In a hand-pressed tray sealer this blade trims the lidding film round a tray as the lid shuts. Origin: tray centre, z up from the cutting points (mm).

- Tray: 227 x 178, corner radius 24. The film may overhang it by at most 4; the tray must not be touched. Lid and tray may sit 1.5 out of line.
- Room: a hot plate (185 °C) ends 0.5 inside the tray's edge, and a clamp frame starts 6 outside it. Both slide past the blade.
- The points go 3.5 below the film.
- It hangs from a flat lid plate at z = 35.5, on M4 screws at (±11, 102.5), (±127, 0) and (±55, −102.5).
- It must come off over the hot plate, which stays in place. The clamp frame is taken off first.
- Hand force is scarce: the film should not be cut all at once.
- Damp, food nearby. 400 a year, plus spares.

I bend the blade from one strip of 1 mm 420 stainless, which hardens to 52 HRC and bears the damp. Cut from solid, a ring 35 mm high would waste nearly all its steel.

The cutting edge is the strip's inner face, 2.5 mm outside the tray. With 1.5 mm of misalignment the overhang stays between 1 and 4 mm. The blade has 3 mm to the hot plate and 2.5 mm to the frame.

There are 196 teeth, 2 mm high at 4 mm pitch, so the film is pierced at points first. Each gullet is ground on a 36 degree slant from outside, which makes points, flanks and roots one sharp edge. The roots still go 1.5 mm below the film, so no bridges should remain.

Six lugs, 16 mm wide, are turned outward at the top. Inward ones would catch on the hot plate when the blade comes off. Two of them flank the 0.1 mm seam in the rear side and hold both ends of the strip.

The part in CadQuery (millimetres):

```python
"""Knife."""

from math import radians, tan
import cadquery as cq

PLATE = 3
THIN = 1
DECK_Z = 222
TRAY_W = 227
TRAY_D = 178
TRAY_R = 24
DIE_T = 14
GASKET_PROUD = 5
SEAL_Z = DECK_Z + DIE_T + GASKET_PROUD
PIVOT_Z = 257
ARM_HALF = 19
PAN_Z = ARM_HALF - PLATE
STROKE = 12
FACE_Z = SEAL_Z - PIVOT_Z - STROKE
KNIFE_EDGE = 2.5
KNIFE_DIP, KNIFE_R, SEAM, TOOTH_H, TOOTH_PITCH, BEVEL = 3.5, 1.5, 0.1, 2, 4, 36  # KNIFE_DIP: how far the points go below the film
KNIFE_SET_BACK, BEVEL_RISE = STROKE - KNIFE_DIP, 1 / tan(radians(BEVEL))
KNIFE_H, KNIFE_MID = PAN_Z - FACE_Z - KNIFE_SET_BACK, KNIFE_EDGE + THIN / 2
CUT_W = TRAY_W + 2 * KNIFE_MID
CUT_D = TRAY_D + 2 * KNIFE_MID
LUG_W, LUG_L, LUG_HOLE, LUG_X, SEAM_LUG_X = 16, 17, 10.5, 55, 11
KNIFE_LUGS = [lug for s in (-1, 1) for lug in ((s * SEAM_LUG_X, CUT_D / 2, 90), (s * CUT_W / 2, 0, 90 - 90 * s), (s * LUG_X, -CUT_D / 2, -90))]
CLEAR = {4: 4.5, 6: 6.6, 8: 9}


def outline(out):
    """The tray's edge, moved so far outward."""
    return cq.Sketch().rect(TRAY_W + 2 * out, TRAY_D + 2 * out).vertices().fillet(TRAY_R + out).reset()


def cutting_line():
    """The knife's inner face, anticlockwise from its seam in the middle of the rear side."""
    x, y, r = TRAY_W / 2 + KNIFE_EDGE, TRAY_D / 2 + KNIFE_EDGE, TRAY_R + KNIFE_EDGE
    return (
        cq.Workplane("XY")
        .moveTo(0, y)
        .lineTo(r - x, y)
        .tangentArcPoint((-x, y - r), relative=False)
        .lineTo(-x, r - y)
        .tangentArcPoint((r - x, -y), relative=False)
        .lineTo(x - r, -y)
        .tangentArcPoint((x, r - y), relative=False)
        .lineTo(x, y - r)
        .tangentArcPoint((x - r, y), relative=False)
        .lineTo(0.001, y)
        .wire()
        .val()
    )


line, top = cutting_line(), KNIFE_H - KNIFE_R - THIN
TEETH = 2 * round(line.Length() / TOOTH_PITCH / 2)
half, slant = line.Length() / TEETH / 2, cq.Vector(0, -1, BEVEL_RISE)

gullet_section = (
    cq.Workplane(cq.Plane(origin=slant * -0.5, xDir=(1, 0, 0), normal=(0, -1, 0)))
    .polyline([(0, TOOTH_H), (-1.2 * half, -0.2 * TOOTH_H), (-1.2 * half, -3 * TOOTH_H), (1.2 * half, -3 * TOOTH_H), (1.2 * half, -0.2 * TOOTH_H)])
    .close()
)
gullet = cq.Solid.extrudeLinear(gullet_section.val(), [], slant * (2 * THIN))

# turned outward, clear of the hot plate
lug = (
    cq.Workplane("XZ")
    .moveTo(LUG_L, KNIFE_H)
    .lineTo(-THIN / 2 + KNIFE_R + THIN, KNIFE_H)
    .tangentArcPoint((-THIN / 2, top), relative=False)
    .lineTo(-THIN / 2, top - THIN)
    .lineTo(THIN / 2, top - THIN)
    .lineTo(THIN / 2, top)
    .tangentArcPoint((THIN / 2 + KNIFE_R, KNIFE_H - THIN), relative=False)
    .lineTo(LUG_L, KNIFE_H - THIN)
    .close()
    .extrude(LUG_W / 2, both=True)
)
lug = lug.cut(cq.Workplane("XY", origin=(LUG_HOLE, 0, KNIFE_H)).circle(CLEAR[4] / 2).extrude(-THIN))

base = cq.Workplane("XY", origin=(0, 0, -THIN / 2))
knife = (
    base.placeSketch(outline(KNIFE_MID + THIN / 2))
    .extrude(top + THIN / 2)
    .cut(base.placeSketch(outline(KNIFE_MID - THIN / 2)).extrude(top + THIN / 2, combine=False))
    .cut(base.box(SEAM, CUT_D, top + THIN / 2, centered=(True, False, False), combine=False))
)

gullets = []
for i in range(TEETH):
    u = (i + 0.5) / TEETH
    place = cq.Plane(origin=line.positionAt(u), xDir=line.tangentAt(u), normal=(0, 0, 1))
    gullets.append(gullet.moved(place.location))
knife = cq.Workplane(obj=knife.val().cut(*gullets))

for x, y, a in KNIFE_LUGS:
    knife = knife.union(cq.Workplane(obj=lug.val().moved(cq.Location((x, y, 0), (0, 0, 1), a))))

result = knife
```
